This plate carries a robot arm beside a vehicle, and the load deck above it. Datum: centre of its top face; x across the vehicle, y along it.

Arm foot: 92 mm across, centred at x −290. Four M6 screws come from below on an 80 mm circle at 45°, and a 5 mm dowel stands at x −250. Deck supports: M6 from above at x ±196, y ±55. The vehicle's 5 mm main plate lies on top, with M6 screws at x ±82 and ±148, y ±66. It is screwed to lips on the chassis walls at x ±117, and holds this plate clear of the notches. The chassis walls, near x ±95, have notches 162 wide and 21 deep for it. The battery's top is 23 mm below the datum. Keep within x ±360.

The arm tips its foot with up to 70 N m in any direction and weighs 110 N; the deck adds 400 N. The plate's own bending should tilt the arm by less than 2 mrad. Outdoors, five a year.

Stiffness under the arm decides this piece. The 5 mm sheet can't hold it level, so it bends as a beam on the two lips, 234 mm apart. From the near lip's screws to the arm's centre is 173 mm. In aluminium at 160 × 20 mm, 70 N m would tilt that length by 70,000 × 173 / (70,000 × 106,700) = 1.6 mrad, or 1.7 with the taper. Between the lips the moment fades to nothing at the far one; that stretch, with only 42,700 mm⁴ beside the window, adds 1.4. The weights of arm and deck add 1.2.

That would make 4.3 mrad without the sheet's help, 2.3 more than allowed. So the plate is 20 mm steel S235, painted: three times as stiff, it tilts by 1.4 mrad. It weighs 13.4 kg, about 9 more than in aluminium, which the vehicle has to carry. The notches allow hardly more width or depth, so I use nearly all of both.

It is a flat profile cut from 20 mm S235 plate, drilled and tapped in a jig, then blasted and painted with the threads and the dowel's hole plugged. Rolled steel can come almost 1 mm too thick, and the notches leave just 1 mm under it, so the order asks for 20.5 mm at most. The ends taper where nothing stands, but still back the whole foot. A 170 × 96 mm window in the middle saves about 2.4 kg. The two 32 mm strips beside it see some 22 MPa, weights included.

Screws from above go into blind M6 threads 15.5 mm deep, whose drill points stop about 1 mm short of the underside. The arm's screws pass through 6.6 mm holes, and the dowel sits in a reamed hole. Four more M6 threads lie in the slanted corner faces.

The model, in CadQuery:

```python
"""Shelf. Its underside is at z = 0, so the brief's datum, the top face, is at z = 20."""

from math import radians, tan
import cadquery as cq

SHELF_T = 20  # steel S235, painted: aluminium would tilt the arm by 4.3 mrad
SHELF_HALF = 337
SHELF_HALF_W = 80
SHELF_END = [(230, SHELF_HALF_W), (SHELF_HALF - 17, 56), (SHELF_HALF, 36)]
SHELF_SCREWS = [(sx * x, sy * 66) for sx in (1, -1) for sy in (1, -1) for x in (82, 148)]
SHELF_WINDOW = (170, 96)
RAIL = 40
DECK_W = 432
RAIL_X = (DECK_W - RAIL) / 2
SUPPORT_FOOT_SCREW = 55
ARM_X = -290
FOOT_PCD = 80
FOOT_DOWEL = 5
PITCH = {6: 1}
CLEAR = {6: 6.6}  # ISO 273


def drilled(wide, full, d, depth):
    """A hole's tool, down from the origin: d with its drill point, opened to wide as far as full."""
    return (
        cq.Workplane("XZ")
        .polyline([
            (0, 1),
            (wide / 2, 1),
            (wide / 2, -full),
            (d / 2, -full),
            (d / 2, -depth),
            (0, -depth - d / 2 / tan(radians(59))),
        ])
        .close()
        .revolve(360, (0, 0, 0), (0, 1, 0))
        .val()
    )


def tapped(size, depth):
    return drilled(size, depth, size - PITCH[size], depth + 2 * PITCH[size])


SUPPORT_FEET = [(sx * RAIL_X, sy * SUPPORT_FOOT_SCREW) for sx in (1, -1) for sy in (1, -1)]

end = [(x, -y) for x, y in SHELF_END] + SHELF_END[::-1]
window = cq.Sketch().rect(*SHELF_WINDOW).vertices().fillet(30)

shelf = (
    cq.Workplane("XY")
    .polyline(end + [(-x, -y) for x, y in end])
    .close()
    .extrude(SHELF_T)
    .edges("|Z")
    .fillet(4)
    .faces(">Z")
    .workplane(origin=(0, 0, SHELF_T))
    .placeSketch(window)
    .cutThruAll()
)

# Screws from the top face
shelf = (
    shelf.faces(">Z")
    .workplane(origin=(0, 0, SHELF_T))
    .pushPoints(SHELF_SCREWS + SUPPORT_FEET)
    .eachpoint(tapped(6, 15.5), True, "cut")
)

# The arm's foot: four bolts and a dowel
shelf = (
    shelf.faces(">Z")
    .workplane(origin=(ARM_X, 0, SHELF_T))
    .polarArray(FOOT_PCD / 2, 45, 360, 4)
    .hole(CLEAR[6])
    .faces(">Z")
    .workplane(origin=(ARM_X, 0, SHELF_T))
    .pushPoints([(FOOT_PCD / 2, 0)])
    .eachpoint(drilled(FOOT_DOWEL, 10, FOOT_DOWEL - 0.2, 10.5), True, "cut")
)

# Screws in the middle of the corner facets
(x1, y1), (x2, y2) = SHELF_END[1:]
for sx in (1, -1):
    for sy in (1, -1):
        facet = cq.Plane(
            origin=(sx * (x1 + x2) / 2, sy * (y1 + y2) / 2, SHELF_T / 2),
            xDir=(0, 0, 1),
            normal=(sx * (y1 - y2), sy * (x2 - x1), 0),
        )
        shelf = shelf.cut(cq.Workplane(obj=tapped(6, 9).moved(facet.location)))

result = shelf
```
